A door portal's posts stand on the floor of a server room and must neither slide nor lift. Each is held by two of these pieces, one on the doorway side and one on the outside, so 2,400 are needed a year. The post offers two M8 threads, 40 mm apart and 24 mm above the floor, in a side 80 mm deep; the installer drills for two M8 anchors through the piece once the post is in place. The floor can be 1.5 mm higher or lower than the post's foot. The portal is earthed, and the piece must take its earth from the post through toothed washers under the M8 screws. If one piece alone holds the post, a push on the portal lifts it with 480 N and drags it sideways with 125 N. It may reach 100 mm into the doorway and must stay low there, because people and trolleys pass.

A plain angle keeps the doorway side low: a 3 mm foot reaching 55 mm from its back, and a 40 mm leg on the post. It is 70 mm wide, inside the post's depth.

The anchor holes are 10 mm, 40 mm apart and 29 mm from the leg's back. The M8 screw heads and washers stand 9.8 mm off that back, so an anchor's washer still has about 11 mm to spare. The round 9 mm holes in the leg allow only 0.5 mm of height either way, so an uneven floor needs shims.

Lift bends the leg where its two 9 mm holes weaken it: 480 × 27.5 = 13.2 N m over 52 × 3² / 6 = 78 mm³ is 169 MPa, and the 125 N can add 36 MPa. S235 carries that; in 2 mm the same section would yield.

The piece is laser cut, bent, tumbled to take off sharp edges where feet pass, and powder coated with bare pads under the post screws.

The part in FreeCAD (millimetres):

```python
"""Floor bracket."""

import math

import FreeCAD as App
import Part
from FreeCAD import Vector

CLEAR = {4: 4.5, 6: 7, 8: 9}
FOOT_T, CORNER = 3, 4
FLOOR_W, FLOOR_LEG, FLOOR_FOOT = 70, 40, 55
FLOOR_Y, FLOOR_SCREW_Z = (-20, 20), 24
ANCHOR_D, ANCHOR_X = 10, 29  # for M8 floor anchors


def grid(xs, ys):
    return [(x, y) for x in xs for y in ys]


FLOOR_LEG_HOLES, ANCHORS = grid(FLOOR_Y, [FLOOR_SCREW_Z]), grid([ANCHOR_X], FLOOR_Y)
t = FOOT_T
width = FLOOR_W
leg = FLOOR_LEG
foot = FLOOR_FOOT
corner = CORNER
leg_holes = FLOOR_LEG_HOLES
foot_holes = ANCHORS
foot_d = ANCHOR_D
leg_d = CLEAR[8]


def point(x, z):
    return Vector(x, -width / 2, z)


def bend(radius, start, end):
    """Quarter arc of the bend, about (2 * t, 2 * t)."""
    mid = 2 * t - radius * math.sqrt(0.5)
    return Part.Arc(start, point(mid, mid), end).toShape()


foot_side = Part.makePolygon([point(2 * t, 0), point(foot, 0), point(foot, t), point(2 * t, t)])
leg_side = Part.makePolygon([point(t, 2 * t), point(t, leg), point(0, leg), point(0, 2 * t)])
profile = Part.Wire(
    foot_side.Edges
    + [bend(t, point(2 * t, t), point(t, 2 * t))]
    + leg_side.Edges
    + [bend(2 * t, point(0, 2 * t), point(2 * t, 0))]
)
sheet = Part.Face(profile).extrude(Vector(0, width, 0))

# the outer corners of the foot and of the leg
corners = []
for edge in sheet.Edges:
    c = edge.CenterOfMass
    if abs(c.y) > width / 2 - 0.01 and (c.x > foot - 0.01 or c.z > leg - 0.01):
        corners.append(edge)
sheet = sheet.makeFillet(corner, corners)

holes = [Part.makeCylinder(leg_d / 2, t, Vector(0, y, z), Vector(1, 0, 0)) for y, z in leg_holes]
holes += [Part.makeCylinder(foot_d / 2, t, Vector(x, y, 0)) for x, y in foot_holes]
sheet = sheet.cut(holes)

result = sheet
Part.show(result)
```
